A cabinet door is a pan of 2 mm steel, 1,996 high and 796 wide, and too soft to press its seal evenly. An upright member is needed behind each long edge, centred 342 from the door's middle.

What it must do:
- Stiffen the sheet between the lock points, which stand up to 610 apart.
- Carry flat cross rails for cable ducts, held by 5.5 tapping screws at 350 above and 400 below mid height. Other heights should stay possible later.
- Offer places to tie cables, about every 100.

What limits it:
- The frame's face begins 356 from the door's middle, and stands 18 behind the sheet when the door is shut.
- The foam seal begins 370 from the door's middle, and 976 above and below it.
- Level stiffeners, 25 wide, run along the door's short edges, centred 936 above and below mid height. The upright ones end level with their inner sides.

It gets the door's finish. 600 a year.

A channel with its legs welded to the sheet makes a closed box, far stiffer than a flat strip of the same weight. I make it 25 wide and 16 deep. Its outer side lies 354.5 from the door's middle, just inside the frame's opening. It is 1.5 mm DC01, laser-cut, folded and 1,847 long, and is coated together with the door.

The face carries 73 openings at a pitch of 25. Most are 4.4 holes for the tapping screws, so a cross rail can go at nearly any height; those at 350 and -400 fall on the pitch. Every fourth opening is a window of 7 x 10 instead, with a 7 hole through both legs at the same height. A cable tie passes in at one and out at another. These windows repeat every 100. The holes cost only laser time, and all six stiles are alike.

The model, in FreeCAD:

```python
"""Door stile."""

import FreeCAD as App
import Part
from FreeCAD import Vector

SHEET = 1.5  # the stile's thickness
LONG_R = 2  # inside radius of the two long folds
GRID = 25
PILOT = 4.4
SQUARE_L = 10
STIFFENER_Z = 936
STIFFENER_W = 25
STIFFENER_D = 16


def row(count, pitch):
    return [pitch * (k - (count - 1) / 2) for k in range(count)]


def rounded_bar(width, back, length, r):
    """Bar from y = 0 to its back, centred in x and z, with the two long edges at the back rounded."""
    box = Part.makeBox(width, back, length, Vector(-width / 2, 0, -length / 2))
    edges = [
        e for e in box.Edges
        if abs(e.CenterOfMass.y - back) < 1e-6 and abs(e.CenterOfMass.z) < 1e-6
    ]
    return box.makeFillet(r, edges)


length = 2 * STIFFENER_Z - STIFFENER_W

places = row(2 * int(length / 2 / GRID - 0.3) + 1, GRID)
fourth = [z for z in places if z % (4 * GRID) == GRID]

# U section, open toward the front
outside = rounded_bar(STIFFENER_W, STIFFENER_D, length, LONG_R + SHEET)
inside = rounded_bar(STIFFENER_W - 2 * SHEET, STIFFENER_D - SHEET, length, LONG_R)
bar = outside.cut(inside)

# pilot holes in the back, with a window at every fourth place
inner_back = STIFFENER_D - SHEET
cutters = [
    Part.makeCylinder(PILOT / 2, SHEET, Vector(0, inner_back, z), Vector(0, 1, 0))
    for z in places if z not in fourth
]
cutters += [
    Part.makeBox(7, SHEET, SQUARE_L, Vector(-7 / 2, inner_back, z - SQUARE_L / 2))
    for z in fourth
]

# holes through both legs
cutters += [
    Part.makeCylinder(7 / 2, STIFFENER_W, Vector(-STIFFENER_W / 2, 6, z), Vector(1, 0, 0))
    for z in fourth
]

result = bar.cut(cutters)
Part.show(result)
```
